Cabinets differ in depth, so the push rod between a disconnector and the hand lever on its door post must be adjustable. This part is the rod's switch end. Distances are from its pin's axis, toward the door.

- It straddles a lever of 6 mm plate on a 6 mm pin. As the lever swings, one corner of it reaches 54 mm.
- At the door end it takes a rod with an M10 x 1 thread, in line with the pin. The rod's tip lies 115 mm short of the handle's own pin, and its last 65 mm are threaded.
- The two pins must set anywhere from 321 to 341 mm apart.
- A separate steel disc, 20 mm across and 6 mm thick, sits on the door end and shares the thread.
- If a blade sticks, 300 N on the hand lever, 155 mm out, works against an 18 mm crank. That puts 2.6 kN through this part with the crank square to the rod, and more with the blades shut, when the crank stands only 11° off the rod's line. The part must bear this, as push or pull, without lasting bend.

It works in a dry indoor panel. 3,000 are needed a year.

Two things shape this fork: a lever that swings deep between its prongs, and a rod tip that needs somewhere to go.

It is one length of 20 x 3 mm flat bar, bent into a loop. The prongs stand 6.4 mm apart and stay parallel for almost 90 mm, well past the lever's corner. Then the two strips close together, and a rivet through 4.2 mm holes at 121 mm keeps the prongs from spreading.

Beyond that the bar opens into a loop 30 mm wide inside. Over the set range the rod's tip lies 206 to 226 mm from the pin, and the loop is fully open from about 196 mm. The strip alone would give three threads; with the disc welded on there are nine.

The loop's sides stand 15 mm outside the neck. Half the load bends them to 1,300 N × 15 mm / 30 mm³ = 650 MPa at most, and stretches or squeezes them with another 22 MPa. S355 yields at 355 MPa and could stay bent, so the bar must be S700MC, cut from 3 mm sheet, which yields at 700 MPa. The holes are drilled after bending, so that they line up.

S700MC is enough for 2.6 kN, but not for much more. On a blade stuck shut, the lever could pull with 300 N × 155 mm / (18 mm × sin 11°), almost 14 kN, if nothing gave, and the loop would stay bent. The shaft and rod do give, which lets the crank turn and the pull drop, but I haven't worked out how far. So one switch must be tried with its blades clamped shut and 300 N on the lever. If the loop stays bent, 3 mm plates must be welded over its two open sides, from the neck to the door end, to take the load past the bends.

The part in FreeCAD (millimetres):

```python
"""Fork."""

import math

import FreeCAD as App
import Part
from FreeCAD import Vector

STEEL_T = 3
LEVER_T = 6
PLAY = 0.2
RIVET_HOLE = 4.2
PIN_HOLE = 6.2
FORK_W, FORK_L, LOOP_W, FORK_RIVET, PRONG_R, FORK_BEND = 20, 245, 36, 121, 6, 4.5
PRONG_Y, NECK_Y, LOOP_Y = (LEVER_T + STEEL_T) / 2 + PLAY, STEEL_T / 2 + 0.02, (LOOP_W - STEEL_T) / 2
FORK_LINE = [(FORK_L, LOOP_Y), (194, LOOP_Y), (176, NECK_Y), (105, NECK_Y), (90, PRONG_Y), (-9, PRONG_Y)]
ROD_D = 10


def bent_section(line, thickness, radius):
    """Edge view of a strip that is bent along its middle line."""
    points = [Vector(x, y, 0) for x, y in line]
    directions = [(b - a).normalize() for a, b in zip(points, points[1:])]
    normals = [Vector(-d.y, d.x, 0) for d in directions]
    r = radius + thickness / 2

    # Points of the middle line with their normals: start, middle and end of each bend
    stations = [(points[0], normals[0])]
    for i in range(1, len(points) - 1):
        p, u, v = points[i], directions[i - 1], directions[i]
        half = u.getAngle(v) / 2
        setback = r * math.tan(half)
        middle = p + (v - u).normalize() * (r / math.cos(half) - r)
        stations += [
            (p - u * setback, normals[i - 1]),
            (middle, (normals[i - 1] + normals[i]).normalize()),
            (p + v * setback, normals[i]),
        ]
    stations.append((points[-1], normals[-1]))

    left = [p + n * (thickness / 2) for p, n in stations]
    right = [p - n * (thickness / 2) for p, n in stations]
    edges = [Part.makeLine(left[0], right[0]), Part.makeLine(left[-1], right[-1])]
    for side in (left, right):
        for i in range(0, len(side) - 1, 3):
            edges.append(Part.makeLine(side[i], side[i + 1]))
        for i in range(1, len(side) - 1, 3):
            edges.append(Part.Arc(side[i], side[i + 1], side[i + 2]).toShape())
    return Part.Face(Part.Wire(Part.sortEdges(edges)[0]))


section = bent_section([(x, -y) for x, y in FORK_LINE[::-1]] + FORK_LINE, STEEL_T, FORK_BEND)
section.translate(Vector(0, 0, -FORK_W / 2))
fork = section.extrude(Vector(0, 0, FORK_W))

# Round the corners of the prong ends
prong_x = FORK_LINE[-1][0]
corners = [
    e for e in fork.Edges
    if abs(e.CenterOfMass.x - prong_x) < 0.01 and abs(abs(e.CenterOfMass.z) - FORK_W / 2) < 0.01
]
fork = fork.makeFillet(PRONG_R, corners)

for x, d in ((0, PIN_HOLE), (FORK_RIVET, RIVET_HOLE)):
    fork = fork.cut(Part.makeCylinder(d / 2, LOOP_W, Vector(x, -LOOP_W / 2, 0), Vector(0, 1, 0)))
rod_hole = Part.makeCylinder(ROD_D / 2, 2 * STEEL_T, Vector(FORK_L - STEEL_T, 0, 0), Vector(1, 0, 0))
fork = fork.cut(rod_hole)  # tapped M10 x 1

result = fork
Part.show(result)
```
